Each clear medical-PP sample tube carries a permanent code on its underside, and this dark foot is the ground for it. Datum: the code face, z 0, facing down.
- Tube tip to join: flat, 1.8 mm across at z 0.7; cone out to 4.4 mm at z 1.4; then a flat ring out to 6.2 mm.
- The code is lasered, 3 mm square, and read by a camera from below.
- Rack cell: four posts leave a 6.4 mm circle free round the foot. The foot drops in at any angle and must not catch.
- It must stay on from 100 °C to -196 °C and through ethanol wipes.
- 9.6 million a year.

What matters is that the foot never comes off, so it is a second shot of the tube's own resin, coloured black. It fuses to the tip and shrinks with it, and no glue is needed. It fills the cone round the tip and the ring beside it, about 31 mm² of joint, and is 0.7 mm thick under the tip.

The outside is 6.2 mm at the top, drafted 1° and rounded 0.4 mm at the lower edge, which leads it between the posts with about 0.1 mm to spare all round. The face stays flat and unbroken over more than the code's 4.2 mm diagonal.

The gate cannot sit on that face, so one side has a flat, cut 0.4 mm deep. A gate stub there stays inside the round outline and clear of the posts.

The model, in FreeCAD:

```python
"""Code base. The black second shot round the tube's tip; its flat face takes the lasered code."""

import FreeCAD as App
import Part
from FreeCAD import Vector
from math import radians, tan

DRAFT = 1
SLOPE = tan(radians(DRAFT))
TIP_D = 1.8
TIP_Z = 0.7
CODE_D, CODE_H, CODE_R, CODE_SEAT_D = 6.2, 1.4, 0.4, 4.4
GATE_FLAT = 0.4  # a flat on the code base sinks its gate clear of the rack's posts

base = Part.makeCone(CODE_D / 2 - CODE_H * SLOPE, CODE_D / 2, CODE_H)
base = base.cut(Part.makeBox(CODE_D, CODE_D, CODE_D, Vector(CODE_D / 2 - GATE_FLAT, -CODE_D / 2, -CODE_D / 2)))
base = base.makeFillet(CODE_R, [e for e in base.Edges if e.CenterOfMass.z < 0.01])
seat = Part.makeCone(TIP_D / 2, CODE_SEAT_D / 2, CODE_H - TIP_Z, Vector(0, 0, TIP_Z))

result = base.cut(seat)
Part.show(result)
```
